We need a cover for the switch on a chromed flashlight barrel. It guides a thumb slide and retains a signal button. x = 0 is its one rivet (2 mm), forward positive; radii are from the barrel's axis.

- Barrel: rib crests at 20 mm radius. A window 7.2 mm wide runs from x = 36.5 to 52.5. The head's neck covers it from x = 43.4, with a bore of 19.6 mm radius.
- Slide: two tabs, 4 mm long and 0.5 mm thick, 4.05 mm either side of centre. Their middle travels from x = 13 to 19 and must be stopped at both ends.
- Under the cover: a contact 9.2 mm wide, sweeping x = 5.6 to 27.8, its back sliding at 24.8 mm radius.
- Button at x = 31.9: 5.4 mm round with a point reaching 3.9 mm rearward. Its 7 mm collar is sprung outward against the cover at 24.8 mm radius.

The thumb pushes with up to 8 N. It takes 250,000 covers a year.

A single pressing in 0.5 mm brass, chrome plated like the barrel, can be cover, guide and stop together.

The base, 44.4 × 17.6 mm, is curved to sit on the rib crests. From it rises a box whose top is 34 × 12 mm, with its inner face at 24.8 mm radius where contact and collar run. The walls slope 10°, which eases the draw. Of the 11 mm inside, the 0.8 mm bends leave a flat 9.7 mm wide, so the contact's back has 0.2 mm a side before it meets them.

At the front a hook 6.4 mm wide steps down through the window and reaches 2.1 mm under the head's neck, its outer face at the neck's 19.6 mm radius. With the front held like that, one rivet at the rear is enough.

Two slots, 10 × 1 mm, take the 4 mm tabs; their ends stop the slide after 6 mm. The button's hole follows its drop shape with 0.2 mm of clearance. Except at the point, its edge overlaps the collar by 0.6 mm, which traps the button. All holes are pierced after forming, so they keep their shape.

CAD program (FreeCAD, mm):

```python
"""Switch housing."""

import FreeCAD as App
import Part
from FreeCAD import Vector
from math import cos, radians, sin, tan

SHELL = 0.5
NECK_R = 20.1
BARREL_D = 40
RIB_PITCH = 2.55
CREST_R = BARREL_D / 2
HOUSING_FROM, HOUSING_TO, HOUSING_W, HOUSING_CORNER_R = -3.2, 41.2, 17.6, 1.5
BOX_FROM, BOX_TO, BOX_W, BOX_CORNER_R, BOX_DRAFT, BEND_R = 4.3, 38.3, 12, 2, 10, 0.8  # at its top
SHEET, BOX_TOP = 0.5, 25.3  # the top is measured from the barrel's axis
HOOK_W, HOOK_TO = 6.4, 45.5  # the hook bears in the head's neck
CEILING, HOOK_R = BOX_TOP - SHEET, NECK_R - SHELL - SHEET
SLIDER_AT = 13
HUMP_W = 8.6
TRAVEL = 6
TAB_L = 4
SLOT_W = 1
BUTTON_AT = 12.5 * RIB_PITCH
BUTTON_D = 5.4
BUTTON_HOLE = 5.8
LOBE_ANGLE = 30
LOBE_R = 1.5
RIVET_HOLE = 2.1

SLOTS = [(SLIDER_AT + TRAVEL / 2, side * (HUMP_W - SHEET) / 2) for side in (-1, 1)]


def rounded_rect(x_from, x_to, width, corner_r, z):
    """A wire at height z, centred on the X axis."""
    x1, x2, y = x_from + corner_r, x_to - corner_r, width / 2 - corner_r
    centres = [(x2, y), (x1, y), (x1, -y), (x2, -y)]
    arcs = [
        Part.makeCircle(corner_r, Vector(cx, cy, z), Vector(0, 0, 1), 90 * i, 90 * (i + 1))
        for i, (cx, cy) in enumerate(centres)
    ]
    edges = []
    for arc, following in zip(arcs, arcs[1:] + arcs[:1]):
        edges += [arc, Part.makeLine(arc.Vertexes[-1].Point, following.Vertexes[0].Point)]
    return Part.Wire(edges)


def saddle(t):
    """The barrel's crest and the 45 degree step down to the hook, t outside the inner face."""
    half_turn = tan(radians(22.5))
    slope = cos(radians(45))
    crest_r, hook_r = CREST_R + t, HOOK_R + t
    step_from = HOUSING_TO + t * half_turn
    step_to = step_from + CREST_R - HOOK_R
    crest_bend, hook_bend = SHEET + t, BEND_R - t
    a, b = crest_bend * half_turn, hook_bend * half_turn  # from the corners to the ends of their bends
    mid_x, mid_y = sin(radians(22.5)), 1 - cos(radians(22.5))  # halfway round a bend of radius 1

    start = Vector(HOUSING_FROM - 5, 0, 0)
    crest_start = Vector(HOUSING_FROM - 5, crest_r, 0)
    crest_end = Vector(step_from - a, crest_r, 0)
    crest_mid = crest_end + Vector(mid_x, -mid_y, 0) * crest_bend
    slope_start = Vector(step_from + a * slope, crest_r - a * slope, 0)
    slope_end = Vector(step_to - b * slope, hook_r + b * slope, 0)
    hook_start = Vector(step_to + b, hook_r, 0)
    hook_mid = hook_start + Vector(-mid_x, mid_y, 0) * hook_bend
    hook_end = Vector(HOOK_TO + 5, hook_r, 0)
    end = Vector(HOOK_TO + 5, 0, 0)
    profile = Part.Wire([
        Part.makeLine(start, crest_start),
        Part.makeLine(crest_start, crest_end),
        Part.Arc(crest_end, crest_mid, slope_start).toShape(),
        Part.makeLine(slope_start, slope_end),
        Part.Arc(slope_end, hook_mid, hook_start).toShape(),
        Part.makeLine(hook_start, hook_end),
        Part.makeLine(hook_end, end),
        Part.makeLine(end, start),
    ])
    return Part.Face(profile).revolve(Vector(0, 0, 0), Vector(1, 0, 0), 360)


def housing_form(t):
    """All that lies under the housing's inner face (t = 0) or its outer face (t = SHEET)."""
    inset = SHEET - t
    height = CREST_R / 2
    grow = height * tan(radians(BOX_DRAFT)) - inset
    foot = rounded_rect(
        BOX_FROM - grow, BOX_TO + grow, BOX_W + 2 * grow, BOX_CORNER_R + grow, CEILING + t - height
    )
    top = rounded_rect(
        BOX_FROM + inset, BOX_TO - inset, BOX_W - 2 * inset, BOX_CORNER_R - inset, CEILING + t
    )
    box = Part.makeLoft([foot, top], True, True)
    top_face = max(box.Faces, key=lambda face: face.CenterOfMass.z)
    box = box.makeFillet(BEND_R + t, top_face.Edges)
    # the bend runs all round the foot of the box
    form = box.fuse(saddle(t)).removeSplitter()
    zone = App.BoundBox(0, -BOX_W, 18, HOUSING_TO - SHEET, BOX_W, 21)
    return form.makeFillet(BEND_R + inset, [e for e in form.Edges if zone.isInside(e.CenterOfMass)])


up = Vector(0, 0, BOX_TOP)

hook = Part.Face(rounded_rect(0, HOOK_TO, HOOK_W, HOUSING_CORNER_R, 0)).extrude(up)
plan = Part.Face(rounded_rect(HOUSING_FROM, HOUSING_TO, HOUSING_W, HOUSING_CORNER_R, 0)).extrude(up)
plan = plan.fuse(hook).removeSplitter()
# the upright edges where the hook leaves the housing
zone = App.BoundBox(HOUSING_TO - 0.1, -HOOK_W, 1, HOUSING_TO + 0.1, HOOK_W, BOX_TOP - 1)
plan = plan.makeFillet(SHEET, [e for e in plan.Edges if zone.isInside(e.CenterOfMass)])

# the button's hole is a drop: a circle with a rounded point
r, tip_r = BUTTON_HOLE / 2, LOBE_R + (BUTTON_HOLE - BUTTON_D) / 2
s, c = sin(radians(LOBE_ANGLE)), cos(radians(LOBE_ANGLE))
tip_at = (tip_r - r) / s
p1, p2 = Vector(-r * s, -r * c, 0), Vector(-r * s, r * c, 0)
p3, p4 = Vector(tip_at - tip_r * s, tip_r * c, 0), Vector(tip_at - tip_r * s, -tip_r * c, 0)
drop = Part.Wire([
    Part.Arc(p1, Vector(r, 0, 0), p2).toShape(),
    Part.makeLine(p2, p3),
    Part.Arc(p3, Vector(tip_at - tip_r, 0, 0), p4).toShape(),
    Part.makeLine(p4, p1),
])
button_hole = Part.Face(drop).extrude(up).translated(Vector(BUTTON_AT, 0, 0))
rivet_hole = Part.makeCylinder(RIVET_HOLE / 2, BOX_TOP)
slot_l = TAB_L + TRAVEL
slots = [  # their ends stop the slider
    Part.makeBox(slot_l, SLOT_W, BOX_TOP, Vector(x - slot_l / 2, y - SLOT_W / 2, 0))
    for x, y in SLOTS
]
for hole in [rivet_hole, button_hole] + slots:
    plan = plan.cut(hole)

housing = housing_form(SHEET).cut(housing_form(0)).common(plan).removeSplitter()

result = housing
Part.show(result)
```
